- Function: a shelf, clamped between an ankle's housing and its upper coupling, that carries a box in front and one behind.
- Datum: twist axis, x fore and aft, top face z = 0.
- Housing below: 53 mm square, two 3 mm dowels at x = ±22 that stand out 2.5 mm.
- Coupling above: 51 mm square, four M6 on a 36 mm square.
- Box brackets: 17 mm wide, straps with inner faces at x = ±51 that should bear on this part's ends; arms underneath from x = ±27 outward; M4 screws at x = ±39.
- Lead guides on top: M3 screws at x = ±40, y = 17.
- Cable clips stick underneath at x = 32 and 46, y = 22, each 8 mm along x and 10 mm along y.
- Worst load: a hand's 150 N, fore or aft, on a box 100 mm below.
- Dry, indoors. 3 a year.

All features are holes in a flat outline, so it is laser-cut from 7075-T6 sheet. The dowels' holes are drilled, and the two M3 holes are tapped.

The length of 102 mm brings the ends against the bracket straps. The width of 56 mm gives the cable clips, which reach y = 27, a full seat.

The thickness follows from the hand on a box. 150 N at 100 mm is 15 N m, bending the plate from the housing out to the bracket's screw. The bracket is only 17 mm wide and presses up under the plate's end, 12 mm from the screw; at 45° its load spreads to 17 + 2 × 12 = 41 mm by the screw. The weakest section is there, across the M4 and M3 holes: (41 − 4.5 − 3) × 3² / 6 = 50 mm³, so the stress is about 300 MPa, under the alloy's yield of about 500 MPa. Any more thickness would add height and mass.

The dowels stand out 2.5 mm and so end below the top face, clear of the coupling. Their holes are 3.2 mm, which places the plate while the coupling's four M6 clamp it.

The part in build123d (millimetres):

```python
"""Top plate. Here z = 0 is the underside; the brief's datum, the top face, is at z = 3."""

from build123d import *

CLEAR = {2.5: 2.9, 3: 3.4, 4: 4.5, 5: 5.5, 6: 6.6}
ADAPTER_SQUARE = 36  # four-hole prosthetic adapter: M6 on a 36 mm square
TOP_DOWEL_X = 22
TOP_DOWEL_D = 3
DOWEL_ROOM = 0.2
PLATE_L, PLATE_W, PLATE_T, PLATE_R = 102, 56, 3, 4
ARM_L = 24
ARM_SCREW = ARM_L / 2  # from the top plate's end
GUIDE_AT, GUIDE_SCREW = (40, 24), -7  # its middle on the plate, and its screw from there


def corners(x, y):
    return [(i * x / 2, j * y / 2) for i, j in ((1, 1), (-1, 1), (-1, -1), (1, -1))]


ADAPTER_BOLTS = corners(ADAPTER_SQUARE, ADAPTER_SQUARE)
TOP_DOWELS = [(TOP_DOWEL_X, 0), (-TOP_DOWEL_X, 0)]
ARM_SCREWS = [(s * (PLATE_L / 2 - ARM_SCREW), 0) for s in (-1, 1)]
GUIDE_SCREWS = [(s * GUIDE_AT[0], GUIDE_AT[1] + GUIDE_SCREW) for s in (-1, 1)]

with BuildPart() as plate:
    with BuildSketch():
        RectangleRounded(PLATE_L, PLATE_W, PLATE_R)
        for places, d in ((ADAPTER_BOLTS, CLEAR[6]), (ARM_SCREWS, CLEAR[4]), (GUIDE_SCREWS, 3), (TOP_DOWELS, TOP_DOWEL_D + DOWEL_ROOM)):
            with Locations(places):
                Circle(d / 2, mode=Mode.SUBTRACT)
    extrude(amount=PLATE_T)

result = plate.part
```
